This part sits at the centre of a built-up track wheel and links its two side discs to the bearings.

Requirements:
- Hold two ball bearings, 9 mm outside, 4 wide, bore 4, with their outer faces 22 mm apart. Touch only their outer rings, which begin at 7.8 mm diameter; the shields inside them are set back 0.3 mm.
- Centre two discs, each 2.5 mm thick with an 11 mm hole. Their inner faces are 17 mm apart, set by three pillars, and the hub must not alter that distance.
- Clear those pillars: hexagons 5 mm across flats, centred 9.5 mm from the axis and tightened at any angle.
- Let a fixed 4 mm axle pass through.
- Carry 135 N across the axis at worst, while the wheel turns slowly.
- The bearings must keep their running clearance once the wheel is built.

Supply 20,000 a year.

The pillars limit the outside. A 5 mm hexagon is 5.77 mm over its corners, so a corner can come within 6.61 mm of the axis. A 13 mm body passes it by 0.1 mm.

I turn the hub from 6061 aluminium bar in two set-ups, each cutting one bearing seat and its spigot together, so the disc runs true to the bearing. The seats are 8.99 mm for a light press. The 7.5 mm bore between them leaves a shoulder that backs the outer ring only: its edge reaches 0.15 mm past the ring, but the shield there is set back 0.3 mm.

The spigots are 10.9 mm in the discs' 11 mm holes. Their wall over the bearing is under 1 mm, and a press fit there would squeeze the bearing, so they slip in. Each spigot is 2.55 mm long, which leaves 16.9 mm between the shoulders. The discs therefore shut the hub in with 0.1 mm of end play, and the pillars alone set the spacing.

CAD program (FreeCAD, mm):

```python
"""Wheel hub. Two seats for 684 bearings, and a spigot for each disc; its shoulders shut it in between the discs."""

import FreeCAD as App
import Part
from FreeCAD import Vector

SHEET = 2.5
LEAD_IN = 0.3
WHEEL_SPAN = 17
WHEEL_W = WHEEL_SPAN + 2 * SHEET
BEARING_D = 9
BEARING_W = 4
HUB_D, HUB_BORE, SEAT_D = 13, 7.5, BEARING_D - 0.01  # the standoffs' corners pass the hub at any angle
SPIGOT_D = 10.9
SPIGOT_L = SHEET + 0.05

seat, spigot = SEAT_D / 2, SPIGOT_D / 2
half = [(HUB_BORE / 2, BEARING_W), (seat, BEARING_W), (seat, LEAD_IN), (seat + LEAD_IN, 0), (spigot - LEAD_IN, 0), (spigot, LEAD_IN), (spigot, SPIGOT_L), (HUB_D / 2, SPIGOT_L)]
outline = half + [(r, WHEEL_W - z) for r, z in reversed(half)]
points = [Vector(r, 0, z) for r, z in outline]
profile = Part.Face(Part.makePolygon(points + [points[0]]))
hub = profile.revolve(Vector(0, 0, 0), Vector(0, 0, 1), 360)

result = hub
Part.show(result)
```
